The lower die of a pair of crimping pliers cradles the terminal while three punches press into it from above. With the jaw pivot as origin and x toward the handle, the punches are centred at x = −41.5, −32.5 and −22.3. They are 6.7, 7.0 and 9.1 mm wide at the stop plane y = 2.3, taper at 15° a side down to y = −0.4, and have hollows at y = 0.4, 0.8 and 1.3. Closed barrel heights must be 2.1, 2.6 and 3.65 mm; the plastic sleeve beside each barrel, toward the tool's front face, must be gripped but not cut. Jaw plates 8 mm apart hold the die forward of x = −18.5 and below y = −7, with holes for 4 mm dowels at (−37.5, −11) and (−23.5, −11) and an M3 screw from each side at (−30.5, −11). Forces are 4, 6 and 8 kN from the nose back; 50,000 dies are made a year.

The nest floors follow from the heights: y = −1.7, −1.8 and −2.35 on the barrel's half. On the front half they lie 0.6 mm deeper, so the sleeve is pressed less than the metal. A relief 2.4 mm wide, sunk 1 mm below the barrel's floor, separates the two lands and lets the crimp flare instead of shearing at an edge.

The nest sides slope 15° like the punches and leave them 0.25 mm each side. The ridges between the nests are 1.65 mm wide at the stop plane before their edges are rounded, and thicken downward. Their tops, with the die's two ends, are the stop faces that set the closed height.

Two floor levels and sloping reliefs suit investment casting. I use 42CrMo4 at 48 HRC, phosphated, with the nests as cast. The closed height therefore has to be gauged on each tool. Only the threaded hole and the two dowel holes are machined, the latter honed to 3.99 mm for a press fit.

The model, in FreeCAD:

```python
"""Moving die."""

import math
import FreeCAD as App
import Part
from FreeCAD import Vector

DIE_T = 8
NOSE_X, DIE_BACK, DIE_Y = -46.5, -15, -0.5
THROAT = 6.5  # from the dies' centre line to the plates
DIE_SCREW_X, DIE_ROW, DIE_PIN_PITCH = -30.5, 10.5, 7
SCREW_D = 3
DOWEL_SEAT = 3.99
DIE_TANG = [(-18.5, THROAT - 0.2, 0.6), (-18.5, 13, 2), (-25, 18, 2), (-35, 18, 2), (NOSE_X, 11, 1)]
STOP_Y = 2.3
FLANK = 15
NESTS = [(-41.5, 7.2, 0.4, 2.1), (-32.5, 7.5, 0.8, 2.6), (-22.3, 9.6, 1.3, 3.65)]
RELIEF = (2.4, 1.4, 1)  # width, width of its floor, depth: parts the lands that crimp barrel and insulation
SLEEVE_ROOM = 0.6  # the insulation's land is so much deeper


def outline(corners):
    """A closed wire from corners (x, y, radius)."""
    points = [Vector(x, y, 0) for x, y, _ in corners]
    arcs = []
    for i, (_, _, r) in enumerate(corners):
        p = points[i]
        u = (points[i - 1] - p).normalize()
        v = (points[(i + 1) % len(points)] - p).normalize()
        half = u.getAngle(v) / 2
        reach = r / math.tan(half)
        middle = p + (u + v).normalize() * (r / math.sin(half) - r)
        arcs.append((p + u * reach, middle, p + v * reach))

    last = arcs[-1][2]
    edges = []
    for start, middle, end in arcs:
        edges.append(Part.LineSegment(last, start).toShape())
        edges.append(Part.Arc(start, middle, end).toShape())
        last = end
    return Part.Wire(edges)


def die_holes(side):
    """The screw and the two pins of the fixed (1) or the moving (-1) die."""
    y = DIE_Y + side * DIE_ROW
    return (DIE_SCREW_X, y), [(DIE_SCREW_X + k * DIE_PIN_PITCH, y) for k in (-1, 1)]


def nest_half(mouth, y):
    return mouth / 2 - (STOP_Y - y) * math.tan(math.radians(FLANK))


def about(x, half):
    return [(x - w, y, r) for w, y, r in half] + [(x + w, y, r) for w, y, r in half[::-1]]


def die_plan(side, face):
    """A die's outline as a face: its working face from the nose backward, then its tang."""
    back = [(DIE_BACK, DIE_Y + side * (THROAT - 1.3), 0.6), *[(x, DIE_Y + side * y, r) for x, y, r in DIE_TANG]]
    return Part.Face(outline([(NOSE_X, STOP_Y, 0.3), *face, (DIE_BACK, STOP_Y, 0.3), *back]))


def relief(x, y, half, side):
    """A groove along the crown (1) or the floor (-1) of a nest, with sloping walls that flare the crimp."""
    top, floor, depth = RELIEF
    wall = [(y - 2 * side, top / 2), (y, top / 2), (y + side * depth, floor / 2)]
    points = [Vector(x - half, u, v) for u, v in wall + [(u, -v) for u, v in wall[::-1]]]
    return Part.Face(Part.makePolygon(points + points[:1])).extrude(Vector(2 * half, 0, 0))


def moving_die_casting():
    """Three nests, each with a land for the barrel and a deeper one for the sleeve."""
    lands = []
    for room, way in ((0, -1), (SLEEVE_ROOM, 1)):
        face = []
        for x, mouth, crown, height in NESTS:
            floor = crown - height - room
            face += about(x, [(mouth / 2, STOP_Y, 0.5), (nest_half(mouth, floor), floor, 1.5)])
        lands.append(die_plan(-1, face).extrude(Vector(0, 0, way * DIE_T / 2)))
    die = lands[0].fuse(lands[1]).removeSplitter()
    for x, mouth, crown, height in NESTS:
        die = die.cut(relief(x, crown - height, nest_half(mouth, crown - height), -1))
    return die


def hole(point, diameter):
    x, y = point
    return Part.makeCylinder(diameter / 2, DIE_T + 2, Vector(x, y, -DIE_T / 2 - 1))


casting = moving_die_casting()
side = -1

screw, pins = die_holes(side)

result = casting.cut(hole(screw, SCREW_D))
for pin in pins:
    result = result.cut(hole(pin, DOWEL_SEAT))

Part.show(result)
```
